Front half of a ball-shaped camera housing, IP 54, 20 a year. Datum: middle of the tilt axis; x back, z up.

- Rear half: radius 90, side flats at y ±72, seam at x 0, sealing cord in its groove, M3 threads at y ±50, z ±51.
- Tilt hubs: 42 mm noses with O-rings, on the axis. Inside, their 59 mm flanges reach y ±66.
- Camera bridge: front at x -54, M3 threads at y ±45, z 0. It sheds about 9 W. It is held between two plates, the cheeks, which sit on the tilt hubs; the heads of the cheek screws reach y ±65 and x -46, at z 0.
- Lenses at z ±30, fronts at x -79, behind windows of 54 x 2 mm. Daylight sensor, 5 mm.
- Arms: inner edges at y ±73. Their stop faces, at radius 28 to 45 and from y ±74 outward, lie 13° below level in front. They must end the downward tilt at 95°, against 1.8 N m.

Nothing may pass a radius of 109 mm.

The 9 W must leave through a sealed wall, so the shell is aluminium. For 20 a year I sand-cast it in A356, seam up round one core, with walls of 3.5 mm, 5 mm on the flats, and 1.5° of draft.

A raised oval face at x -86 holds both windows. Each sits against a 1.5 mm lip round a 50 mm opening, in a 54.5 mm seat with room for a 4 mm ring behind it. Two solid bosses run back to the bridge; they hold the shell on it and lead its heat outward.

Draft narrows the inside toward the front. Beside the hub flanges only 0.2 mm would be left, which a rough casting can use up. Milled reliefs at y ±67.2 make it 1.2 mm.

The 42.2 mm hub seats are half in this shell. Lugs on the flats span 8° forward from the top and reach y ±77.5, so they overlap the arms' stops by 3.5 mm and meet them at 95°. Six screws sit in wells, each on a sealing washer 6 mm across, because their holes lead inside the cord.

The part in CadQuery (millimetres):

```python
"""Front shell."""

import math
import cadquery as cq

CLEAR = {3: 3.4, 4: 4.5, 5: 5.5, 6: 6.6, 8: 9}
WELL = {3: 6.5, 4: 8, 5: 10}  # counterbores, DIN 974
SHELL = 3.5
DRAFT = 1.5
CAST_R = 3
DRAFT_TAN = math.tan(math.radians(DRAFT))
BALL_R, BALL_Y, BROW_X, FACE_X = 90, 72, -72, -86
BALL_IN_Y = 67
SEAM_IN_R = 83
RELIEF_Y, RELIEF_R = 67.2, 8  # milled into the shells' inner flats
HUB_RELIEF, CHEEK_SCREW_RELIEF = (60, 30.5), (8, 47.5)  # height of the flat, depth from the seam
FACE_W, FACE_H, FACE_BLEND, EYE_Z, EYE_D, EYE_LIP = 68, 128, 5, 30, 50, 1.5
WINDOW_T = 2
WINDOW_SEAT_D = 54.5
WINDOW_RING_L = 4
SHELL_SCREWS, SHELL_SCREW_SEAT, EAR_SCREW_Y, EAR_SCREW_SEAT, EAR_H = (100, 102), -30, 45, -67, 8
LUG_ANGLE = 8
LUG_RS = (30, 38)
LUG_Y = 77.5
DAYLIGHT_Y, DAYLIGHT_HOLE = -24, 5.2
NOSE_D = 42
NOSE_BORE = NOSE_D + 0.2
BRIDGE_X = -40
BRIDGE_W = 28
SIDES = (-1, 1)


def polar(radius, angle):
    return radius * math.cos(math.radians(angle)), radius * math.sin(math.radians(angle))


def corners(length, width):
    return [(i * length / 2, j * width / 2) for i in SIDES for j in SIDES]


SHELL_SCREW_SPOTS, EAR_SPOTS = corners(*SHELL_SCREWS), [(s * EAR_SCREW_Y, 0) for s in SIDES]
FACE_T, BRIDGE_FRONT = EYE_LIP + WINDOW_T + WINDOW_RING_L, BRIDGE_X - BRIDGE_W / 2


def forward_cone(radius1, radius2, height, origin):
    """A cone that runs from its origin toward the face."""
    return cq.Solid.makeCone(radius1, radius2, height, cq.Vector(*origin), cq.Vector(-1, 0, 0))


def ball(radius, flat, start):
    """The part of the head from a value of x to the seam; its flat sides have draft from the seam."""
    narrow = flat + start * DRAFT_TAN
    sides = (
        cq.Workplane("XY")
        .polyline([(start, -narrow), (0, -flat), (0, flat), (start, narrow)])
        .close()
        .extrude(BALL_R + 1, both=True)
    )
    return cq.Workplane("XZ").sphere(radius).intersect(sides)


def face_pad(wall, front):
    """The raised oval that holds the two windows."""
    back = 34
    pad = (
        cq.Workplane("YZ", origin=(FACE_X + front, 0, 0))
        .slot2D(FACE_H + front / 4 - 2 * wall, FACE_W + front / 4 - 2 * wall, 90)
        .workplane(offset=back - front)
        .slot2D(FACE_H + back / 4 - 2 * wall, FACE_W + back / 4 - 2 * wall, 90)
        .loft()
    )
    if wall:
        pad = pad.faces("<X").edges().fillet(CAST_R)
    return pad


def stop_lug(side):
    """On one flat of the shell, from the seam on."""
    lug = [(0, LUG_RS[0] - 0.3), *[polar(radius, 90 + LUG_ANGLE) for radius in LUG_RS], (0, LUG_RS[1])]
    return (
        cq.Workplane("XZ", origin=(0, side * BALL_IN_Y, 0))
        .polyline(lug)
        .close()
        .extrude(-side * (LUG_Y - BALL_IN_Y))
    )


def shell_room(depth):
    """The room in the shell, around its screw posts."""
    room = ball(BALL_R - SHELL, BALL_IN_Y, -depth).intersect(
        forward_cone(SEAM_IN_R, SEAM_IN_R - BALL_R * DRAFT_TAN, BALL_R, (0, 0, 0))
    )
    length, width = 25, 8.5
    widening = 2 * BALL_R * DRAFT_TAN
    for y, z in SHELL_SCREW_SPOTS:
        out = 1 + length / 2 / math.hypot(y, z)
        post = (
            cq.Workplane(cq.Plane(origin=(0, y * out, z * out), xDir=(0, y, z), normal=(-1, 0, 0)))
            .slot2D(length + width, width)
            .workplane(offset=BALL_R)
            .slot2D(length + width + widening, width + widening)
            .loft()
        )
        room = room.cut(post)
    return room


def front_outside():
    shell = ball(BALL_R, BALL_Y, BROW_X).faces("<X").edges().fillet(2 * FACE_BLEND)
    # the blend runs where the pad meets the ball
    pad_foot = cq.selectors.BoxSelector(
        (BROW_X - 1, -FACE_W / 2 - 5, -FACE_H), (BROW_X + 20, FACE_W / 2 + 5, FACE_H)
    )
    shell = shell.union(face_pad(0, 0)).edges(pad_foot).fillet(FACE_BLEND)
    shell = shell.faces("<X").edges().fillet(4)
    for y, z in EAR_SPOTS:
        shell = shell.union(forward_cone(9.5, 6.5, EAR_H + 2, (BROW_X + 2, y, z)))
    for s in SIDES:
        shell = shell.union(stop_lug(s))
    return shell


def front_room():
    room = shell_room(-BROW_X - SHELL).union(face_pad(SHELL, FACE_T))
    for y, z in EAR_SPOTS:  # they hold the shell on the bridge, and take its heat outward
        room = room.cut(forward_cone(6, 7, BRIDGE_FRONT - BROW_X, (BRIDGE_FRONT, y, z)))
    return room


def shell_relief(height, depth):
    """Room in both flats of the shell for what stands on the cheeks."""
    return (
        cq.Workplane("YZ")
        .pushPoints([(s * (RELIEF_Y - RELIEF_R), 0) for s in SIDES])
        .slot2D(height + 2 * RELIEF_R, 2 * RELIEF_R, 90)
        .extrude(-depth)
    )


shell = front_outside().cut(front_room())
for relief in (HUB_RELIEF, CHEEK_SCREW_RELIEF):
    shell = shell.cut(shell_relief(*relief))

# window seats, from the inside
shell = (
    shell.copyWorkplane(cq.Workplane("YZ", origin=(FACE_X + FACE_T, 0, 0)))
    .pushPoints([(0, s * EYE_Z) for s in SIDES])
    .cboreHole(EYE_D, WINDOW_SEAT_D, WINDOW_T + WINDOW_RING_L, FACE_T)
)

# daylight sensor and screws, from the front
front = cq.Workplane(cq.Plane(origin=(FACE_X, 0, 0), xDir=(0, 1, 0), normal=(-1, 0, 0)))
shell = shell.copyWorkplane(front).pushPoints([(DAYLIGHT_Y, 0)]).hole(DAYLIGHT_HOLE, FACE_T)
for spots, seat in ((SHELL_SCREW_SPOTS, SHELL_SCREW_SEAT), (EAR_SPOTS, EAR_SCREW_SEAT)):
    shell = shell.copyWorkplane(front).pushPoints(spots).cboreHole(CLEAR[3], WELL[3], seat - FACE_X)

shell = shell.cut(cq.Workplane("XZ").circle(NOSE_BORE / 2).extrude(BALL_R, both=True))

result = shell
```
